The pin on which a small furniture castor swivels, and by which it is screwed to a rack's leg.

Heights from the top face of the castor's plastic body:
- Above: a threaded socket, M8 x 1.25, with thread from 11 to 21.5 mm. Its face is at 8.5 mm, with a spring washer 0.5 mm thick under it.
- Below: a bore 8.2 mm across at -8 mm, widening slightly upward, and one 5.2 to 5.3 mm across from -41.5 up to -35 mm. Between them the bore is at least 7.8 mm wide, and open all round from -32 to -35 mm.
- A steel ball with its top at -41.5 mm takes the weight.
- A springy lip, 3.05 mm from the axis, has its underside at -32 mm. It must snap on and hold the castor when the rack is lifted.
- Load 184 N, with the wheels 20 mm off the axis.
- Free swivelling; tightened by spanner; 200,000 a year.

A slim stepped pin with a collar is a cold-heading job: C10C steel, with thread and groove rolled and the surface zinc plated.

The weight must go to the ball, so the pin reaches 41.5 mm down and its collar stays 1 mm clear of the body. A collar that rubbed would brake the swivel.

The wheels' offset makes 184 x 20 = 3.7 Nm. Two journals take it, 8 mm across under the collar and 5 mm at the tip. At the stud's thread root, about 6.5 mm across, that is about 140 MPa.

Between the journals the shank is 7.2 mm, which clears the bore. A short cone above the tip spreads the lip, which then springs into a 5.8 mm groove. The groove's lower shoulder sits 0.3 mm below the lip, so they do not rub under load, yet it catches when the rack is lifted.

The collar is a 16 mm hexagon, 7 mm high. A 2 mm plain neck lets the thread end short of it.

The model, in FreeCAD:

```python
"""Castor stem. Origin under the collar, which stands clear of the boss: the tip carries the weight, on the ball."""

import math
import FreeCAD as App
import Part
from FreeCAD import Vector

BOSS_TOP = 62  # top face of the castor's body; this, LIP_Z and BALL_Z are heights above the floor
LIP_Z = 30
BALL_D, BALL_Z = 5, 18  # the swivel's thrust bearing; it and both journals are greased
COLLAR_AF, COLLAR_D, COLLAR_H, COLLAR_BEVEL, COLLAR_GAP = 16, 19, 7, 1, 1
COLLAR_Z = BOSS_TOP + COLLAR_GAP
SHANK_D, NECK_H = 7.2, 2  # the thread's blank
STUD_D = 8
STUD_LENGTH = 15
STUD_CHAMFER = 0.8
PIN_D, JOURNAL_LENGTH, TIP_D, TIP_LENGTH, TIP_CHAMFER, TIP_CONE = 8, 9, 5, 7, 0.5, 1.5  # upper and lower journal
GROOVE_D, GROOVE_W, GROOVE_PLAY = 5.8, 3.5, 0.3
PIN_LENGTH, GROOVE_Z = COLLAR_Z - BALL_Z - BALL_D / 2, LIP_Z - GROOVE_PLAY - COLLAR_Z
TIP_PROFILE = [(0, -PIN_LENGTH), (TIP_D / 2 - TIP_CHAMFER, -PIN_LENGTH), (TIP_D / 2, TIP_CHAMFER - PIN_LENGTH),
               (TIP_D / 2, TIP_LENGTH - PIN_LENGTH), (SHANK_D / 2, TIP_LENGTH + TIP_CONE - PIN_LENGTH)]
JOURNAL_PROFILE = [(SHANK_D / 2, -JOURNAL_LENGTH - 1), (PIN_D / 2, -JOURNAL_LENGTH), (PIN_D / 2, 0)]
COLLAR_PROFILE = [(COLLAR_AF / 2, 0), (COLLAR_D / 2, COLLAR_BEVEL), (COLLAR_D / 2, COLLAR_H - COLLAR_BEVEL), (COLLAR_AF / 2, COLLAR_H)]
STUD_PROFILE = [(SHANK_D / 2, COLLAR_H), (SHANK_D / 2, COLLAR_H + NECK_H), (STUD_D / 2, COLLAR_H + NECK_H),
                (STUD_D / 2, COLLAR_H + STUD_LENGTH - STUD_CHAMFER),
                (STUD_D / 2 - STUD_CHAMFER, COLLAR_H + STUD_LENGTH), (0, COLLAR_H + STUD_LENGTH)]

profile = [Vector(r, 0, z) for r, z in TIP_PROFILE + JOURNAL_PROFILE + COLLAR_PROFILE + STUD_PROFILE]
stem = Part.Face(Part.makePolygon(profile + profile[:1])).revolve(Vector(0, 0, 0), Vector(0, 0, 1), 360)
stem.rotate(Vector(0, 0, 0), Vector(0, 0, 1), 30)  # puts the seam mid-flat, off the bevels at the hexagon's corners

groove = Part.makeCylinder(PIN_D, GROOVE_W, Vector(0, 0, GROOVE_Z)).cut(
    Part.makeCylinder(GROOVE_D / 2, GROOVE_W, Vector(0, 0, GROOVE_Z))
)

hex_radius = COLLAR_AF / 2 / math.cos(math.radians(30))
hex_points = [
    Vector(hex_radius * math.cos(math.radians(60 * i)), hex_radius * math.sin(math.radians(60 * i)), 0)
    for i in range(6)
]
hexagon = Part.Face(Part.makePolygon(hex_points + hex_points[:1])).extrude(Vector(0, 0, COLLAR_H))
hex_cutter = Part.makeCylinder(COLLAR_D, COLLAR_H).cut(hexagon)

result = stem.cut(groove).cut(hex_cutter)
Part.show(result)
```
